- Left upright of a wearable robot's back frame. It guides a height-setting post and carries the back plate and covers.
- Heights are from the pelvis axis, widths from the centreline, depths from the back plate's rear face.
- It stands on a base plate at height 26.2, with M5 countersunk holes 129 out, 7 and 21 deep. Its top stays below 344.
- Back plate: M4 clearance holes at heights 50, 140, 230 and 300. Covers: M3 screws from behind at 50, 170, 214 and 305, meeting the upright 28 deep. All are 129 out.
- The post is 14 deep (from 5 to 19) and 8 thick, its outer face 125 out. Its foot starts at height 205 and rises 75.
- An M6 cam stud crosses at height 322, 12 deep; its washer sits 135 out. An M5 strap screw enters from outside at 184, 12 deep.
- Load: 90 N m fore and aft.
- Room inward to 118 out. 60 a year.

The upright has to be stiff fore and aft and guide the post without a separate rail. I mill it from 6061-T6 flat bar, 12 x 28 mm, and drill it in a jig.

At the cover and back plate screws the section modulus falls to about 1,100 mm³, so 90 N m gives about 80 MPa. The stronger alloy isn't needed.

The post runs in a groove 14.2 mm wide and 2 mm deep on the inner face. It starts at height 203, 2 mm below the lowered post, and is open at the top. The rail ends at 342; with the post's foot raised to 280, 62 mm stays guided.

The cam stud passes through a 6.4 mm hole. The strap's M5 thread goes right through the 12 mm. The foot's two M5 threads are 14 mm deep, since they take the bending moment as tension. Two flutes in the outer face, 9 mm wide and 5 mm deep, remove about 19 g.

CAD program (build123d, mm):

```python
"""Back rail left."""

import math
from functools import cache
from build123d import *

CUTTER_R = 3.2  # corners at the foot of the post's groove
SLIDE_W = 36
SLIDE_PLAY = 0.2
BASE_T = 8
BASE_Z = SLIDE_W / 2 + SLIDE_PLAY
BASE_TOP = BASE_Z + BASE_T
RAIL_T = 12
RAIL_Y = (-60, -32)
BACK_TOP = 342
RAIL_FOOT, RAIL_FRONT, RAIL_REAR = (-53, -39), (50, 140, 230, 300), (50, 170, 214, 305)
HEIGHT_STUD = 322
POST_Y = (-55, -41)
POST_Z = (205, 451)
POST_GROOVE = 2
SIDE_STRAP_Z = 184
UP = (0, 0, 1)
PITCH = {2.5: 0.45, 3: 0.5, 4: 0.7, 5: 0.8, 6: 1, 8: 1.25, 10: 1.5}
CLEAR = {2.5: 2.9, 3: 3.4, 4: 4.5, 5: 5.5, 6: 6.4, 8: 8.4, 10: 10.2}


def runs(corners, closed=False):
    """The straights and arcs of a line through corners (x, y) or (x, y, radius)."""
    spots, edges, ends = [Vector(*c[:2]) for c in corners], [], []
    for k, (corner, spot) in enumerate(zip(corners, spots)):
        if len(corner) < 3 or not corner[2]:
            ends.append((spot, spot, None))
            continue
        back, on = (spots[k - 1] - spot).normalized(), (spots[(k + 1) % len(spots)] - spot).normalized()
        half = math.radians(back.get_angle(on)) / 2
        a, b = (spot + way * (corner[2] / math.tan(half)) for way in (back, on))
        ends.append((a, b, Edge.make_three_point_arc(a, spot + (back + on).normalized() * corner[2] * (1 / math.sin(half) - 1), b)))
    for (_, leave, arc), following in zip(ends, ends[1:] + [ends[0] if closed else None]):
        edges += [arc] if arc else []
        if following and (following[0] - leave).length > 1e-6:
            edges.append(Edge.make_line(leave, following[0]))
    return edges


def outline(*corners, mode=Mode.ADD):
    """Sketch: a polygon whose corners may be rounded."""
    add(Face(Wire(runs(corners, closed=True))), mode=mode)


def span(x0, x1, y0, y1, r=0, mode=Mode.ADD):
    """Sketch: a rectangle between limits."""
    outline((x0, y0, r), (x1, y0, r), (x1, y1, r), (x0, y1, r), mode=mode)


def slot(a, b, width, mode=Mode.ADD):
    """Sketch: a slot between two centres."""
    way = Vector(*b) - Vector(*a)
    with Locations(Vector(*a) + way / 2):
        SlotCenterToCenter(way.length, width, rotation=math.degrees(math.atan2(way.Y, way.X)), mode=mode)


def revolved(profile):
    """A solid about Z from (radius, z) or (radius, z, chamfer)."""
    spots, rim = [Vector(p[0], 0, p[1]) for p in profile], []
    for k, (p, spot) in enumerate(zip(profile, spots)):
        rim += [spot + (spots[i % len(spots)] - spot).normalized() * p[2] for i in (k - 1, k + 1)] if len(p) > 2 and p[2] else [spot]
    return Solid.revolve(Face(Wire.make_polygon(rim)), 360, Axis.Z)


def holes(at, way, *steps, lead=0, point=0):
    """Holes from the points along way, in steps of (diameter, depth), with a lead-in chamfer and the drill's point."""
    profile, top = [(0, 0), (steps[0][0] / 2 + lead, 0)], lead
    for d, depth in steps:
        profile += [(d / 2, top)] * bool(top) + [(d / 2, depth)]
        top = depth
    tool = revolved(profile + [(0, top + point)])
    add([tool.moved(Plane(p, z_dir=way).location) for p in at], mode=Mode.SUBTRACT)


def tapped(at, way, size, depth, blind=False):
    holes(at, way, (size, depth), *[(round(size - PITCH[size], 2), depth + 2 * PITCH[size])] * blind)


def handed(hand, about=Plane.XZ):
    if hand < 0:
        mirror(about=about, mode=Mode.REPLACE)


POST_MID = sum(POST_Y) / 2


@cache
def make_back_rail(side):
    """x = 0 is its middle, 129 out; y = -60 is the back plate's rear face, and depths run toward +Y; z = 0 is the pelvis axis."""
    with BuildPart() as rail:
        with BuildSketch(Plane.XY.offset(BASE_TOP)):
            span(-RAIL_T / 2, RAIL_T / 2, *RAIL_Y)
        extrude(amount=BACK_TOP - BASE_TOP)
        with BuildSketch(Plane.YZ.offset(RAIL_T / 2)):  # flutes
            for z0, z1 in ((75, 155), (225, 290)):
                slot((sum(RAIL_Y) / 2, z0), (sum(RAIL_Y) / 2, z1), 9)
        extrude(amount=-5, mode=Mode.SUBTRACT)
        with BuildSketch(Plane.YZ.offset(-RAIL_T / 2)):  # guide of the post
            span(POST_Y[0] - 0.1, POST_Y[1] + 0.1, POST_Z[0] - 2, BACK_TOP + 10, CUTTER_R)
        extrude(amount=POST_GROOVE, mode=Mode.SUBTRACT)
        holes([(RAIL_T / 2, POST_MID, HEIGHT_STUD)], (-1, 0, 0), (CLEAR[6], RAIL_T))
        tapped([(RAIL_T / 2, POST_MID, SIDE_STRAP_Z)], (-1, 0, 0), 5, RAIL_T)
        tapped([(0, y, BASE_TOP) for y in RAIL_FOOT], UP, 5, 14, blind=True)
        tapped([(0, RAIL_Y[0], z) for z in RAIL_FRONT], (0, 1, 0), 4, 7.5, blind=True)
        tapped([(0, RAIL_Y[1], z) for z in RAIL_REAR], (0, -1, 0), 3, 7, blind=True)
        handed(side, Plane.YZ)
    return rail.part


result = make_back_rail(1)
```
